A ball nut must push and pull the plate that carries a laser's cutting head, with up to 2.1 kN at the motor's peak. Seen from the screw's axis and the underside of the nut's flange, the nut has a 28 mm body 47 long and six M5 screws on a 38 mm circle at 0, 45, 135, 180, 225 and 315 degrees; the plate's back lies 23 mm in front, with M5 screws 25 mm to either side, 20 and 38 mm down. Two fixed guide ribs stand 36 mm to either side from 5 mm behind the axis, and a fixed wall lies 25 mm behind. The stroke is 120 mm, and 120 housings are needed a year.

The room between ribs and wall decides the block: 64 wide, 45 deep and 47 high, which leaves 4 mm at each rib and 3 mm at the wall as it travels. It is as high as the nut's body is long.

I mill it from 6061-T6 bar. The front face, which lines the block up on the plate, is milled first and lies against the vice's fixed jaw. The bore and the face under the flange are then cut in one set-up, so the nut sits square to its screw. A small lead-in helps the nut enter.

The flange threads are only 14 mm deep and end above the plate's screws, the first of which lies 20 mm down. The threads for these are 15 mm deep, three diameters. Peak thrust acts 23 mm off the plate, so it tips the block with 48 N m. Pushing down, this pulls the upper two screws with about 0.8 kN each, which M5 holds easily.

The part in CadQuery (millimetres):

```python
"""Nut housing."""

import math
import cadquery as cq

LEAD_IN = 0.6
BLOCK = {30: (45, 6, 60, 97.4, 70, 40, 10), 25: (40, 5.5, 48, 84, 58, 35, 8), 15: (28, 4.3, 34, 61.4, 39.4, 26, 5)}
Z_RIB_Y = -190
SCREW_Y = -195
NUT_Z = 1032
NUT_BODY = 28
NUT_LONG = 47
NUT_CIRCLE = 38
NUT_ANGLES = (0, 45, 135, 180, 225, 315)
NUT_HOUSING_HALF, NUT_HOUSING_SCREWS = 32, [(x, z) for x in (-25, 25) for z in (994, 1012)]
HEAD_PLATE_Y = (Z_RIB_Y - BLOCK[15][0] - 15, Z_RIB_Y - BLOCK[15][0])

NUT_HOLES = [(NUT_CIRCLE / 2 * math.cos(math.radians(a)), NUT_CIRCLE / 2 * math.sin(math.radians(a))) for a in NUT_ANGLES]

face = HEAD_PLATE_Y[1] - SCREW_Y
housing = (
    cq.Workplane("XY", origin=(0, face, -NUT_LONG))
    .box(2 * NUT_HOUSING_HALF, -2 * face - 1, NUT_LONG, centered=(True, False, False))
    .faces(">Z").workplane(origin=(0, 0, 0))
    .hole(NUT_BODY)
    .faces(">Z").edges("%CIRCLE").chamfer(LEAD_IN)
    .faces(">Z").workplane(origin=(0, 0, 0))
    .pushPoints(NUT_HOLES)
    .hole(5, 14)
    .faces("<Y").workplane(origin=(0, 0, 0))
    .pushPoints([(x, z - NUT_Z) for x, z in NUT_HOUSING_SCREWS])
    .hole(5, 15)
)

result = housing
```
